A shaker's speed is set with a clear polycarbonate dial. This part joins the dial to a potentiometer shaft and keeps liquid from running in along it. Datum: the shaft's axis on the front panel's outer face, z outward.

- Shaft: 6 mm, ending at z = 3. Its last 7 mm has a flat 1.5 mm from the axis. The potentiometer's bush ends at z = −7.
- EPDM rubber grommet in the panel: 10 mm bore, z = −3 to 2. The part turns in it through 300°.
- Dial: an 11.8 mm hole with a flat 5.3 mm from the axis, z = 2.7 to 5, then a 13.2 mm recess up to its top at z = 6. Both flats face the same way, so that the scale reads true.
- Torque: about 20 N mm, and 30 N mm at the end stops.
- No play between dial and shaft, and no pressing strain in the dial.
- Wiped with water, detergent or 70% ethanol, at 4 to 45 °C.
- 1,500 a year.

Pressing a clear dial straight onto a shaft could crack it, so this hub takes the press. It is moulded in ABS, which is tough enough for small ribs to crush without splitting. Moulding also forms both D shapes in one shot.

The bore starts 0.13 mm wider than the shaft on each side, so the flat finds its place first. Three crush ribs then grip the last 2.8 mm of the shaft, each by 0.1 mm. The flat carries the torque and the ribs remove the play.

Only a short land seals. It is 10.3 mm across and squeezes into the outer end of the grommet's 10 mm bore, with silicone grease, since mineral grease swells EPDM. Below it the shank is 9.8 mm and runs free, which keeps the turning force low.

The dial sits on an 11.6 mm D-shaped key, with 0.1 mm a side for glue. A 13 mm head above rests in the dial's recess, so a pull on the dial doesn't load the glue alone. The key and the bore's wide part taper by 0.6° to leave the mould.

CAD program (build123d, mm):

```python
"""Dial hub. Tough ABS takes the press on the shaft, under which the clear dial would crack."""

from build123d import *

SHEET = 1
DIAL_H = 6
DIAL_GAP = 1.5
DIAL_HEAD_D, DIAL_FLANGE = 13, DIAL_GAP + 1.2
DIAL_KEY_D, DIAL_KEY, DIAL_SHANK_D = 11.6, 5.2, 9.8
LAND_D, LAND_END = 10.3, 0.5  # a short, greased land on the shank seals in the mouth of its grommet's bore of 10
RIB_R = 0.6
RIB_CRUSH = 0.1
POT_D = 6
POT_FLAT = 1.5
POT_TOP = 25
POT_FLAT_L = 7
STUD_FLANGE = 1
PILLAR_L = 20
BOARD_BACK = SHEET + STUD_FLANGE + PILLAR_L  # from the panel's outer face back to the board that carries the potentiometer


def turned(*points):
    """The body of a half section (r, z) about z."""
    with BuildPart() as body:
        with BuildSketch(Plane.XZ):
            Polygon(*points, align=None)
        revolve()
    return body.part


def d_shape(d, flat):
    with BuildSketch() as shape:
        Circle(d / 2)
        with Locations((0, flat)):
            Rectangle(d, d, align=(Align.CENTER, Align.MIN), mode=Mode.SUBTRACT)
    return shape.sketch


r, land, shank, seat, end = DIAL_HEAD_D / 2, LAND_D / 2, DIAL_SHANK_D / 2, DIAL_H - 1, POT_TOP - POT_FLAT_L - BOARD_BACK
with BuildPart() as hub:
    add(turned((0, seat), (r, seat), (r - 0.05, seat + 1.6), (r - 1.5, seat + 1.6), (r - 2.5, seat + 1.2), (0, seat + 1.2)))
    with BuildSketch(Plane.XY.offset(seat)):
        add(d_shape(DIAL_KEY_D, DIAL_KEY))
    extrude(amount=DIAL_FLANGE - seat, taper=0.6)
    add(turned((0, DIAL_FLANGE), (land, DIAL_FLANGE), (land - 0.03, LAND_END), (shank, LAND_END - 0.5), (shank - 0.04, end + 0.4), (shank - 0.3, end), (0, end)))
    with BuildSketch(Plane.XY.offset(end)):
        add(d_shape(POT_D + 0.26, POT_FLAT + 0.13))
    extrude(amount=POT_FLAT_L - 2.8, taper=0.6, mode=Mode.SUBTRACT)
    with BuildSketch(Plane.XY.offset(end)):
        add(d_shape(POT_D + 0.1, POT_FLAT + 0.05))
        with PolarLocations(POT_D / 2 + RIB_R - RIB_CRUSH, 2, start_angle=-150, angular_range=240):
            Circle(RIB_R, mode=Mode.SUBTRACT)  # crush ribs grip the shaft's end
        with Locations((0, POT_FLAT + RIB_R - RIB_CRUSH)):
            Circle(RIB_R, mode=Mode.SUBTRACT)
    extrude(amount=POT_FLAT_L + 0.1, mode=Mode.SUBTRACT)

result = hub.part
```
